The upper body of a toy robot turns endlessly on this hollow journal, which stands still in the pelvis and also carries the fixed gear that the body's drive walks round. Heights are from the pelvis's top face.
- Pelvis deck, −3.2 to 0: a slot 9.5 mm wide. A shelf at −17.8 to −16.3 is bored 9.75.
- Gear case, ABS, turns on it from 0 to 6.2, in a bore of 12.15 mm that widens 1° a side upward.
- Acetal pinion: 18 teeth, module 0.5, 20°, 12 mm away, from 6.2 to 10.6.
- A 3.2 mm spindle passes through and may lean. Its gear's 6 mm hub runs in the lower end, from −20.6 to −12. Its upper pinion, 7.6 mm across, sits at 10.2.
- Loads: 0.086 N·m from the drive, and a 70 N pull that lifts the body off.
- 100,000 a year.

Three jobs share one axis, so I make them one moulding in nylon, which runs well against both the ABS case and the acetal pinion.

The centre distance asks for 30 teeth: 0.5 × (18 + 30) / 2 = 12 mm. The drive then puts 0.086 / 0.0075 = 11.5 N on a tooth. The gear is wider than the case's bore, so it also holds the body down.

The journal tapers with the bore, about 0.15 mm smaller all along. Two flats, 9.4 mm apart, are cut only over the deck's height. They stop it turning, and the round shoulders left under the deck stop it lifting: 70 N on about 11 mm² is 6 MPa. Below, it steps down to a 9.6 mm nose for the shelf.

The bore is 6.15 mm at the foot, where the hub runs, and narrows to 5.5 at the top. That leaves the spindle more than 1.1 mm all round, so a leaning body doesn't bend it.

The part in CadQuery (millimetres):

```python
"""Sun gear. The hollow journal on which the upper body turns; its flats are keyed into the pelvis.

z is the height above the floor; the pelvis's top face lies at WAIST_Z.
"""

import math
import cadquery as cq

DRAFT = 1.0
LEAD_IN = 0.3


def polar(radius, angle):
    return (radius * math.cos(math.radians(angle)), radius * math.sin(math.radians(angle)))


WAIST_Z = 146.8
CRANK_Z = 120
MODULE = 0.5
PRESSURE_ANGLE = 20
BACKLASH = 0.1
SUN = 30
MITRE_BACK = 6.2
JOURNAL_PLAY = 0.15
SUN_Z = 153.2
SUN_W = 3.8
JOURNAL_D = 12
JOURNAL_FLATS = 9.4
JOURNAL_NOSE = 9.6
DECK_T = 3.2
SMALL_HUB_D = 6


def drafted(d, height, draft):
    """The radius of a cone that is d across at its foot, at a height above it. It narrows upward (widens, with a negative draft)."""
    return d / 2 - height * math.tan(math.radians(draft))


def turned(profile):
    """A profile (r, height) revolved about z."""
    return cq.Workplane("YZ").polyline(profile).close().revolve(360, (0, 0, 0), (0, 1, 0))


def flank(count, shift, module, addendum=1.0):
    """Radius and half angle of an involute tooth at its root, base, middle and tip."""
    pressure, pitch = math.radians(PRESSURE_ANGLE), module * count / 2
    base, root, tip = pitch * math.cos(pressure), pitch + module * (shift - 1.2), pitch + module * (shift + addendum)
    at_base = (math.pi / 2 + 2 * shift * math.tan(pressure)) / count - BACKLASH / (4 * pitch) + math.tan(pressure) - pressure
    start = max(base, root + 0.1)
    rolls = [(r, math.acos(min(base / r, 1))) for r in (root, start, (start + tip) / 2, tip)]
    return [(r, math.degrees(at_base - math.tan(a) + a)) for r, a in rolls]


def toothed(points, count, z):
    """The outline of a gear with a tooth on +x, from the points of one flank."""
    edges = []
    for k in range(count):
        up, down, following = (
            [cq.Vector(*polar(r, 360 * n / count + s * a), z) for r, a in points]
            for n, s in ((k, -1), (k, 1), (k + 1, -1))
        )
        edges += [
            cq.Edge.makeLine(up[0], up[1]),
            cq.Edge.makeThreePointArc(up[1], up[2], up[3]),
            cq.Edge.makeLine(up[3], down[3]),
            cq.Edge.makeThreePointArc(down[3], down[2], down[1]),
            cq.Edge.makeLine(down[1], down[0]),
            cq.Edge.makeLine(down[0], following[0]),
        ]
    return cq.Wire.assembleEdges(edges)


FLATS_Z = (WAIST_Z - DECK_T - 0.1, WAIST_Z + 0.1)

nose, step, top = CRANK_Z + MITRE_BACK + 0.4, FLATS_Z[0] - 2, SUN_Z + SUN_W

gear = cq.Solid.makeLoft(
    [
        toothed([(r - less, a - math.degrees(less / r)) for r, a in flank(SUN, 0, MODULE)], SUN, z)
        for z, less in ((SUN_Z, 0.045), (top, 0))
    ],
    True,
)

nose_d, journal_d = JOURNAL_NOSE - 0.08, JOURNAL_D - 0.19
journal = turned([
    (0, nose),
    (nose_d / 2, nose),
    (drafted(nose_d, step - nose, -0.6), step),
    (journal_d / 2, step),
    (drafted(journal_d, SUN_Z - step, -DRAFT), SUN_Z),
    (0, SUN_Z),
]).faces("<Z").edges().chamfer(LEAD_IN)

flats = (
    cq.Workplane("XY", origin=(0, 0, FLATS_Z[0]))
    .rarray(JOURNAL_FLATS + JOURNAL_D, 1, 2, 1)
    .rect(JOURNAL_D, 2 * JOURNAL_D)
    .extrude(FLATS_Z[1] - FLATS_Z[0])
)

# the mitre's hub runs in its foot; above it the spindle passes clear
bore_d = SMALL_HUB_D + JOURNAL_PLAY
bore = turned([(0, nose), (bore_d / 2, nose), (drafted(bore_d, top - nose, 0.6), top), (0, top)])

groove = turned([(4.2, top - 1.6), (5.3, top - 1.6), (5.5, top), (4, top)])

result = cq.Workplane(obj=gear).union(journal).cut(flats).cut(bore).cut(groove)
```
